- Fixes a toothed belt to the sliding needle carriage of an autosampler. The belt's two ends meet inside this joint, so it also closes the loop.
- Belt: 6 mm wide, 2 mm pitch, drawn 1 mm thick, though a round-tooth belt of this pitch is about 1.4 mm thick over its teeth. Its toothed side lies on the carriage's flat side face.
- Heights are from the belt's centreline. The side face runs from -21 to +17 mm and is 54 mm long in the direction of travel. At +17 mm the carriage juts out 22.3 mm over the joint.
- M3 threads in the side face at +5 mm, 12 and 42 mm from its front end.
- Fixed blocks stop the carriage at both ends of its stroke, so nothing may project past its 54 mm.
- Pull: the motor gives 0.26 N m on a pulley of 10.2 mm pitch radius, about 26 N.
- 400 are needed each year.

The joint has to hold two loose belt ends against 26 N without crushing them. A plain block can do it. Its recess is 1.1 mm deep, which squeezes the 1.4 mm belt by the fifth that is wanted; a recess of 0.8 mm, to suit the belt's drawn 1 mm, would squeeze it by over two fifths. Above the recess a land, from +10 to +16.5 mm, meets the carriage, and below it a second land does, from -3.5 down to -7 mm. With the upper land alone, nothing would stop the block below the belt: as the screws are turned it would rock on that land's lower edge, and half their force would go on crushing the belt. With a land on each side of the screws, the squeeze ends at a fifth.

The screws pass at +5 mm, between belt and upper land, so their force presses on the belt and both lands. Their 3.4 mm holes clear the belt's edge by 0.3 mm, and the belt needs no holes.

The block uses the carriage's full 54 mm. With the ends meeting in the middle, each is held over 27 mm, or 13 teeth. It is as thick as the overhang, 22.3 mm, which keeps it stiff between two screws 30 mm apart and brings their heads out to the carriage's side.

Acetal is strong enough for this pull and is quickly milled from plate, in two set-ups.

The part in build123d (millimetres):

```python
"""Belt clamp, placed as in the autosampler: z is up, the belt's centreline is at z = 223 and the carriage's front end at y = 288."""

from math import pi
from build123d import *

BELT = 1
ARM_TEETH = 32
ARM_X = -25
CARRIAGE_X = (-57, 7)
CARRIAGE_Y = (288, 342)
BELT_X = ARM_X - ARM_TEETH / pi + BELT / 2  # toothed face of the clamped strand
LEFT = (-1, 0, 0)
HANG = (Align.CENTER, Align.CENTER, Align.MAX)
CUT = Mode.SUBTRACT


def facing(way, points):
    """Places whose z points out of the work."""
    return [Plane(p, z_dir=way).location for p in points]


CLAMP_SCREWS = facing(LEFT, [(CARRIAGE_X[0], y, 228) for y in (300, 330)])


def block(x, y, z, mode=Mode.ADD):
    with Locations((x[0], y[0], z[0])):
        Box(x[1] - x[0], y[1] - y[0], z[1] - z[0], align=Align.MIN, mode=mode)


def drill(places, d, depth=8):
    with Locations(*places):
        Cylinder(d / 2, depth, align=HANG, mode=CUT)


with BuildPart() as clamp:
    block((CARRIAGE_X[0], BELT_X), CARRIAGE_Y, (216, 239.5))
    block((BELT_X - 1.1, BELT_X), CARRIAGE_Y, (219.5, 233), CUT)  # recess between two lands, squeezes the belt, 1.4 over its teeth, by a fifth
    drill(CLAMP_SCREWS, 3.4, 30)

result = clamp.part
```
